- Guides a toy's control cable through a plastic wall, one at each end of the cable.
- Cable: round, 3.8 mm, tied in a knot on the inside. Children will lift the 255 g toy by it, with jerks.
- Wall: 2.1 mm thick. At one end it has a notch 7 mm wide, open at one side; at the other, a 7 mm hole split between two case halves.
- At the notch a plate closes the open side. Inside the wall, its face is 6.1 mm from the cable's centre.
- Outside, the cable is bent in every direction in play.
- The bush is threaded on before the cable is soldered.
- 100,000 a year.

A knot pulled straight against a 7 mm hole in hard plastic would work its way in and chafe, so the bush has to spread the pull and cushion it. I mould it in soft TPE.

It is a spool. The neck is 7 mm across and 2.3 long, which leaves 0.2 mm for the wall, and it slides in sideways at the notch or is laid between the case halves. The inner flange is 12 mm across and 2 thick. The knot bears on it, and it still clears the closing plate by 0.1 mm.

Outside, a 14 mm flange 2 mm thick lies against the wall. From it a sleeve tapers from 8 mm to 6 mm across and ends 20 mm from the wall, so that it bends with the cable. A plain collar 6.5 mm long and still 12.8 mm across at its end would only move the sharp bend from the wall's edge to its own end, where the cable's cores would tire and break. Stiffness in bending goes with the fourth power of the width, less that of the bore: (12.8^4 - 3.8^4) / (6^4 - 3.8^4) is about 24, so such a collar's end would be 24 times as stiff as the sleeve's. I round the sleeve's root, so it doesn't tear there, and the bore's outer mouth, so it doesn't cut into the cable. How long the cores last must still be tested by bending. The bore is 3.8 mm, the same as the cable, so it fits closely. The static pull is only 2.5 N, but jerks are harder and must be tested.

The model, in CadQuery:

```python
"""Cable bush."""

import cadquery as cq

CABLE_D, BUSH_D, BUSH_H = 3.8, 14, 20
BUSH_SLEEVE = 8, 6  # across, at the outer flange and at the end
BUSH_NECK, BUSH_NECK_L, BUSH_FLANGE, BUSH_FLANGE_T = 7, 2.3, 12, 2


def make_cable_bush():
    """The wall, from z = 0 down, stands in its neck; a knot in the cable bears on its inner flange and takes a pull.

    Outside, a slim sleeve bends with the cable.
    """
    r, neck, end = CABLE_D / 2, BUSH_NECK / 2, -BUSH_NECK_L - BUSH_FLANGE_T
    inner, outer = cq.selectors.RadiusNthSelector(0), cq.selectors.RadiusNthSelector(-1)
    return (
        cq.Workplane("XZ")
        .polyline([
            (r, BUSH_H), (BUSH_SLEEVE[1] / 2, BUSH_H), (BUSH_SLEEVE[0] / 2, BUSH_FLANGE_T), (BUSH_D / 2, BUSH_FLANGE_T),
            (BUSH_D / 2, 0), (neck, 0), (neck, -BUSH_NECK_L), (BUSH_FLANGE / 2, -BUSH_NECK_L),
            (BUSH_FLANGE / 2, end), (r, end),
        ])
        .close()
        .revolve(360, (0, 0, 0), (0, 1, 0))
        # sleeve end
        .faces(">Z").edges("%CIRCLE").fillet(0.4)
        # outer flange: sleeve root, then rim
        .faces("|Z").faces(">Z[-2]").edges(inner).fillet(1)
        .faces("|Z").faces(">Z[-2]").edges(outer).fillet(0.6)
        # inner flange rim
        .faces("<Z").edges(outer).fillet(0.6)
    )


result = make_cable_bush()
```
